- Middle section of a push-pull rod that keeps a robot's load level.
- Ball joints at the rod's ends are 650 mm apart, centre to centre.
- Between them, two threaded steel end fittings face each other, their 30 mm hexagons 442 mm apart. Each has a plain spigot, 15.6 mm diameter and 15 mm long, pointing inward; the fittings are joined permanently to this part.
- Load: 1 kN in tension or compression, reversing at each stop of the arm. No bending from the joints.
- Stretch must stay under 0.05 mm.
- Indoors, in view, within reach of knocks.
- Required: 300 a year.

The 15.6 mm spigots call for a 16 mm bore, and a 2 mm wall makes that a 20 mm tube. S235 is chosen because the end fittings are welded on all round, and 2 mm is a comfortable wall for TIG.

The section is 113 mm², so 1 kN causes only 9 MPa. Stretch is 1,000 × 442 / (210,000 × 113) = 0.019 mm. Buckling over the full 650 mm would take about 23 kN. The wall is therefore set by welding and by knocks, not by the load.

Drawn tube needs only a square saw cut at each end, 442 mm apart. The hexagons butt against the ends, so the saw cut sets the rod's basic length, and the threads outside take up its error. Paint goes on after welding.

The model, in build123d:

```python
"""Rear tube."""

from build123d import *

UPPER_ARM = 650
UP = (Align.CENTER, Align.CENTER, Align.MIN)
EYE_REACH = 77
NUT_H = 10
TUBE_D = 20
TUBE_WALL = 2
STUD_HEX = 14
STUD_RELIEF = 3
STUD_FACE = EYE_REACH + NUT_H + STUD_RELIEF  # from the eye to the hexagon
TUBE_END = STUD_FACE + STUD_HEX


def barrel(d, z0, z1, at=(0, 0), mode=Mode.ADD):
    with Locations((*at, min(z0, z1))):
        Cylinder(d / 2, abs(z1 - z0), align=UP, mode=mode)


outside = TUBE_D
bore = TUBE_D - 2 * TUBE_WALL
length = UPPER_ARM - 2 * TUBE_END

with BuildPart() as part:
    barrel(outside, 0, length)
    barrel(bore, 0, length, mode=Mode.SUBTRACT)

result = part.part
```
